Five rails running front to back make up a dresser's rack for hanging glasses, and two of these pieces tie them together from above. Take the rack's middle and the rails' top face as datum. Three rails, 109 mm wide, centre on 0 and 133 to each side; two outer ones reach to 284.5. Between them the glasses' feet, up to 80 across, slide along at 10 mm below the datum and must pass under this piece. The drawer's rail hangs 28 above the datum. Cleats carry the rack's ends from 260 outward. Each piece bears half of 40 N of glasses. The rear one touches the cabinet's back, by which the rack is kept from sliding out. The gaps between the rails have to stay true in damp and dry weather. We build 300 a year.

Wood hardly changes along its grain, so a mahogany batten running across the rack keeps the rails at their 133 mm pitch. It is 569 long, 60 wide and 27 high, 1 mm under the drawer's rail.

Over each slot a hollow 90 wide and 10 deep is routed, with ends of 10 mm radius. With the 10 below the datum, the feet get a chamber 20 high. That leaves 17 mm of wood: 20 N spread over the 520 between cleats gives 20 × 520 / 8 = 1,300 Nmm, or 0.45 MPa there.

Five blind pilots, 24 deep, take the screws that come up through the rails. One more in the long edge takes a screw through the cabinet's back. Both battens get it, so that there is only one piece to make.

CAD program (CadQuery, mm):

```python
"""Rack batten, drawn upside down: z = 0 is its upper face, and the hollowed face that lies on the rails is at z = 27."""

import cadquery as cq

WIDTH = 650
POST = 40
SPAN = WIDTH - 2 * POST
EASE = 1
PILOT_4 = 2.8
DRAWER_RAIL = (857, 877)
RACK_W = SPAN - EASE
GLASS_SLOTS = 4
GLASS_PITCH = 133
FOOT_SLOT = 90
CLEAT = (787, 807)
LIP_T = 12
COVE_R = 10
RACK_RAIL = (CLEAT[1], CLEAT[1] + LIP_T + COVE_R)
BATTEN, BATTEN_W = (RACK_RAIL[1], DRAWER_RAIL[0] - EASE), 60
RACK_SCREW_END = 20


def size(span):
    return span[1] - span[0]


RACK_SCREWS_X = [-RACK_W / 2 + RACK_SCREW_END, *[k * GLASS_PITCH for k in (-1, 0, 1)], RACK_W / 2 - RACK_SCREW_END]

foot_slots = (
    cq.Workplane("XZ", origin=(0, 0, size(BATTEN)))
    .rarray(GLASS_PITCH, 1, GLASS_SLOTS, 1)
    .slot2D(FOOT_SLOT, 2 * COVE_R)
    .extrude(BATTEN_W / 2, both=True)
)

batten = (
    cq.Workplane("XY")
    .box(RACK_W, BATTEN_W, size(BATTEN), centered=(True, True, False))
    .cut(foot_slots)
    .copyWorkplane(cq.Workplane("XY", origin=(0, 0, size(BATTEN))))
    .pushPoints([(x, 0) for x in RACK_SCREWS_X])
    .hole(PILOT_4, 24)
    .copyWorkplane(cq.Workplane("XZ", origin=(0, -BATTEN_W / 2, size(BATTEN) / 2)))
    .pushPoints([(0, 0)])
    .hole(PILOT_4, 21)  # in its rear edge
)

result = batten
```
